- Job: one of two grooved jaws that wedge a pair of KF40 vacuum flanges together. It also carries the closing bolt.
- Datum: pipe axis at (0, 0), joint mid-plane z = 0. The part lies below y = −2.
- Flanges: Ø55, backs tapered 15°, 9.9 mm over both rims when seated, 11 mm before. Tube Ø44.5.
- Hinge: a link 2.5 × 9 mm, on a rivet at (39, −7), pulls with 1,130 N.
- Bolt: Ø5, eye Ø8.5 × 5.2 mm, on a rivet at (−44, −6.25), pulls with 1,000 N and swings outward.
- Rivets: Ø4, 16 mm over the outer faces, heads filling 90° countersinks to Ø4.8.
- The opposite jaw should use the same rough part. There the bolt's shank enters the lug sideways, and a Ø10 washer sits 10.5 mm from the pipe's centre plane.
- −20 to 150 °C, clean-room air, no coatings.
- 20,000 a year, plus as many opposite jaws.

The jaw must turn two end pulls into a wedge force without bending. Cast 304 needs no coating, and investment casting gives the curved groove in one die for both jaws.

The groove is 9.8 mm wide at Ø55 with 15° flanks. It bears only on pads 45° to 60° from the crown and is relieved by 0.25 mm between them. Bearing at the crown would bend it with 1,000 × 44 / 80, over 500 MPa. With the pads and a groove of nominal width, the worst section sees 1,000 × 20 / 105 = 190 MPa against a yield of 205 at room temperature; at 150 °C the yield is lower, so a hot joint is to be tested. The back grows from 3.5 mm at the crown to 4.5 mm there.

Beyond the pads the flanks flare, and the lips are cut back, to pass the unseated joint.

The fork is 5.8 mm wide, 0.6 mm more than the eye, and open at the tip so that it also suits the opposite jaw. The link's slit, 2.65 mm, is too narrow to cast and is sawn. Both rivet holes are drilled Ø4.1.

CAD program (FreeCAD, mm):

```python
"""Pivot half."""

import FreeCAD as App
import Part
from FreeCAD import Vector
from math import acos, cos, degrees, radians, sin, tan

FLANGE_D = 55
GROOVE_W = 9.8  # between the pads, at the flanges' rim
FLANK_ANGLE = 15
ROOT_D = FLANGE_D + 4
ROOT_R = 0.8
BORE_D = 48
CROWN_TO = 43  # a ramp leads from here up to the pad
PAD_FROM = 45
PAD_TO = 60
CROWN_RELIEF = 0.25  # on each flank
FLARE = 1  # on each flank, from the pad to the split: the ends pass an unsqueezed joint
RING_D = 66  # across both crowns
BACK_R = 35  # flatter than the groove, so that the back thickens toward lug and ear
WIDTH = 16
GAP = 4  # between the halves when they sit on flanges
LIP_CUT_X = 31  # from here inward the lips are cut back to swing past the rims
LIP_CUT_ANGLE = 30
EDGE_R = 0.8
CORNER_R = 1.5
BLEND_R = 3
LUG_END = 50.5
LUG_DEPTH = 8.5
FORK_W = 5.8
FORK_LENGTH = 13
FORK_EDGE_R = 0.4
EAR_R = 5
EAR_ANGLE = 13  # slope of the ear's back
SLIT_FLOOR = 6.5  # behind the hinge rivet, square to the ear's back
HINGE_X = 39
HINGE_Y = GAP / 2 + EAR_R
HINGE = Vector(HINGE_X, -HINGE_Y, 0)
PIVOT_X = 44
PIVOT = Vector(-PIVOT_X, -(GAP + LUG_DEPTH) / 2, 0)
SEAT_Y = GAP / 2 + LUG_DEPTH
RIVET_HOLE_D = 4.1
HEAD_D = 4.8  # it fills a 90 degree countersink
LINK_T = 2.5
SLIT_W = LINK_T + 0.15  # close, so that the free half hardly droops

ORIGIN = Vector(0, 0, 0)
Z_AXIS = Vector(0, 0, 1)


def polar(center, r, angle):
    """The point at this radius and angle round the center."""
    return center + Vector(r * cos(radians(angle)), r * sin(radians(angle)), 0)


def meeting_angle(r, slope, distance):
    """Where a circle meets a line of this slope that passes below its center, on the +x side."""
    return slope - 90 + degrees(acos(distance / r))


def new_edges(shape, *parts):
    """The edges of the shape that lie along no edge of the parts it was cut from."""
    old = Part.makeCompound([e for part in parts for e in part.Edges])
    found = []
    for e in shape.Edges:
        middle = e.valueAt((e.FirstParameter + e.LastParameter) / 2)
        if old.distToShape(Part.Vertex(middle))[0] > 0.01:
            found.append(e)
    return found


def groove_section(angle, relief=0):
    """Radial section of the groove so far from the crown, each flank set back by the relief."""
    def flank(r):
        return GROOVE_W / 2 + relief + (FLANGE_D / 2 - r) * tan(radians(FLANK_ANGLE))

    r0, r1 = BORE_D / 2 - 1, ROOT_D / 2
    z0 = flank(r0)
    # Center of the root's rounding, and the points along its arc
    rc = r1 - ROOT_R
    zc = flank(rc) - ROOT_R / cos(radians(FLANK_ANGLE))
    arc = []
    for a in (0, (90 - FLANK_ANGLE) / 2, 90 - FLANK_ANGLE):
        arc.append((rc + ROOT_R * cos(radians(a)), zc + ROOT_R * sin(radians(a))))
    upper = [Vector(r, 0, z) for r, z in arc]
    lower = [Vector(r, 0, -z) for r, z in reversed(arc)]

    section = Part.Wire([
        Part.LineSegment(Vector(r0, 0, -z0), lower[0]).toShape(),
        Part.Arc(*lower).toShape(),
        Part.LineSegment(lower[-1], upper[0]).toShape(),
        Part.Arc(*upper).toShape(),
        Part.LineSegment(upper[-1], Vector(r0, 0, z0)).toShape(),
        Part.LineSegment(Vector(r0, 0, z0), Vector(r0, 0, -z0)).toShape(),
    ])
    section.rotate(ORIGIN, Z_AXIS, angle - 90)
    return section


def groove():
    """The room between the lips: crown, ramp, pad and flared end, to either side."""
    crown = Part.Face(groove_section(-CROWN_TO, CROWN_RELIEF)).revolve(ORIGIN, Z_AXIS, 2 * CROWN_TO)
    ramp = Part.makeLoft([groove_section(CROWN_TO, CROWN_RELIEF), groove_section(PAD_FROM)], True)
    pad = Part.Face(groove_section(PAD_FROM)).revolve(ORIGIN, Z_AXIS, PAD_TO - PAD_FROM)
    flared = [groove_section(PAD_TO + (90 - PAD_TO) * k / 4, FLARE * k / 4) for k in range(5)]
    end = Part.makeLoft(flared, True, False, False, 8)
    side = [ramp, pad, end]
    return crown.multiFuse(side + [s.mirror(ORIGIN, Vector(1, 0, 0)) for s in side])


def half_outline():
    """Half ring with its lug and ear, as arcs joined by straight lines."""
    ring = Vector(0, BACK_R - RING_D / 2, 0)
    top = -GAP / 2 - CORNER_R

    # Directions from the ring's center to the blends with lug and ear
    lug_at = 180 - meeting_angle(BACK_R + CORNER_R, 0, SEAT_Y + ring.y + CORNER_R)
    ear_depth = (HINGE - ring).dot(polar(ORIGIN, 1, EAR_ANGLE - 90)) + EAR_R
    ear_at = meeting_angle(BACK_R + BLEND_R, EAR_ANGLE, ear_depth + BLEND_R)

    # Corners of the lips
    cut = radians(LIP_CUT_ANGLE)
    cut_depth = LIP_CUT_X * sin(cut) + GAP / 2 * cos(cut)
    lip_r = BORE_D / 2 + CORNER_R
    lip_at = meeting_angle(lip_r, LIP_CUT_ANGLE, cut_depth + CORNER_R)
    lip_x = LIP_CUT_X + CORNER_R * tan(cut / 2)

    # Center, radius, start and end angle
    arcs = [
        (Vector(CORNER_R - LUG_END, top, 0), CORNER_R, 90, 180),
        (Vector(CORNER_R - LUG_END, CORNER_R - SEAT_Y, 0), CORNER_R, 180, 270),
        (polar(ring, BACK_R + CORNER_R, lug_at), CORNER_R, 90, lug_at - 180),
        (ring, BACK_R, lug_at, 360 + ear_at),
        (polar(ring, BACK_R + BLEND_R, ear_at), BLEND_R, 180 + ear_at, 90 + EAR_ANGLE),
        (HINGE, EAR_R, EAR_ANGLE - 90, 90),
        (Vector(lip_x, top, 0), CORNER_R, 90, 90 + LIP_CUT_ANGLE),
        (polar(ORIGIN, lip_r, lip_at), CORNER_R, 90 + LIP_CUT_ANGLE, 180 + lip_at),
        (ORIGIN, BORE_D / 2, lip_at, -180 - lip_at),
        (polar(ORIGIN, lip_r, 180 - lip_at), CORNER_R, -lip_at, 90 - LIP_CUT_ANGLE),
        (Vector(-lip_x, top, 0), CORNER_R, 90 - LIP_CUT_ANGLE, 90),
    ]
    edges = []
    center, r, a, b = arcs[-1]
    end = polar(center, r, b)
    for center, r, a, b in arcs:
        start = polar(center, r, a)
        if start.distanceToPoint(end) > 1e-6:
            edges.append(Part.LineSegment(end, start).toShape())
        end = polar(center, r, b)
        edges.append(Part.Arc(start, polar(center, r, (a + b) / 2), end).toShape())
    return Part.Wire(edges)


def half_casting():
    """The casting of both halves, round the pipe's axis and on its -y side."""
    half = Part.Face(half_outline()).extrude(Vector(0, 0, WIDTH))
    half.translate(Vector(0, 0, -WIDTH / 2))
    half = half.makeFillet(EDGE_R, [e for e in half.Edges if abs(e.CenterOfMass.z) > WIDTH / 2 - 0.01])

    # Groove; its mouth is rounded to lead the flanges' rims in
    room = groove()
    grooved = half.cut(room)
    half = grooved.makeFillet(EDGE_R, new_edges(grooved, half, room))

    # Fork for the bolt
    r = FORK_W / 2
    x0, x1 = -LUG_END - FORK_LENGTH, -LUG_END + FORK_LENGTH
    slot = Part.Wire([
        Part.LineSegment(Vector(x0, 0, -r), Vector(x1 - r, 0, -r)).toShape(),
        Part.Arc(Vector(x1 - r, 0, -r), Vector(x1, 0, 0), Vector(x1 - r, 0, r)).toShape(),
        Part.LineSegment(Vector(x1 - r, 0, r), Vector(x0, 0, r)).toShape(),
        Part.LineSegment(Vector(x0, 0, r), Vector(x0, 0, -r)).toShape(),
    ])
    fork = Part.Face(slot).extrude(Vector(0, -RING_D / 2, 0))
    forked = half.cut(fork)
    return forked.makeFillet(FORK_EDGE_R, new_edges(forked, half, fork))


rivet_places = [HINGE, PIVOT]

half = half_casting()

# Slit for the link
slit = Part.makeBox(2 * SLIT_FLOOR, 4 * EAR_R, SLIT_W, Vector(-SLIT_FLOOR, -2 * EAR_R, -SLIT_W / 2))
slit.rotate(ORIGIN, Z_AXIS, EAR_ANGLE)
slit.translate(HINGE)
half = half.cut(slit)

# Rivet holes, countersunk in both faces
for place in rivet_places:
    face = Vector(0, 0, WIDTH / 2)
    half = half.cut(Part.makeCylinder(RIVET_HOLE_D / 2, WIDTH, place - face))
    half = half.cut(Part.makeCone(HEAD_D / 2, 0, HEAD_D / 2, place + face, Vector(0, 0, -1)))
    half = half.cut(Part.makeCone(HEAD_D / 2, 0, HEAD_D / 2, place - face, Vector(0, 0, 1)))

result = half
Part.show(result)
```
